This part closes the butt end of a razor's wooden handle. It is pushed in once, by a hand press, and must then hold by itself.

1. It enters a brass tube of 1.7 mm bore. The tube's mouth lies 2.0 mm below the seat for this part's head, and the bore's bottom 7.0 mm below it.
2. The hole in the wood round it is 2.6 mm.
3. The seat is 4.2 mm across and 0.8 mm deep. The visible face must end flush and be pleasant to the hand.
4. It holds the scales against the spacer while the glue sets, and afterwards against prying by hand.
5. Water, soap and alcohol reach it.
6. Yearly need: 50,000.

Everything depends on the press fit, so the shank is sized first. It is 1.72 mm across its knurl, 0.02 mm over the bore. It is 6 mm long: 2 mm crosses the gap to the tube's mouth and 4 mm is in the bore. That leaves 1 mm free at the bottom, so the head reaches its seat before the pin can touch. A 0.2 mm chamfer starts it straight.

The head is 4 mm across and 0.8 mm high, which fills the seat flush, and its edge is rounded by 0.2 mm for the hand.

I choose brass, the same as the tube, so there is no rust and no pair of unlike metals in the wet. It is cold headed. The head takes 10 mm³, or 4.3 mm of 1.72 mm wire. That is 2.5 diameters, so it is gathered in two blows.

The part in CadQuery (millimetres):

```python
"""Rivet pin."""

import cadquery as cq

RIVET_HEAD_D, RIVET_HEAD_H, HEAD_ROUND = 4, 0.8, 0.2
PIN_D, PIN_L, PIN_LEAD = 1.72, 6, 0.2  # knurled


def headed(head_d, head_h, shank_d, shank_l):
    """A flat head above z = 0 and a shank below it."""
    return (
        cq.Workplane("XY")
        .circle(head_d / 2)
        .extrude(head_h)
        .faces(">Z")
        .edges()
        .fillet(HEAD_ROUND)
        .union(cq.Workplane("XY").circle(shank_d / 2).extrude(-shank_l))
    )


result = (
    headed(RIVET_HEAD_D, RIVET_HEAD_H, PIN_D, PIN_L)
    .faces("<Z")
    .edges()
    .chamfer(PIN_LEAD)
)
```
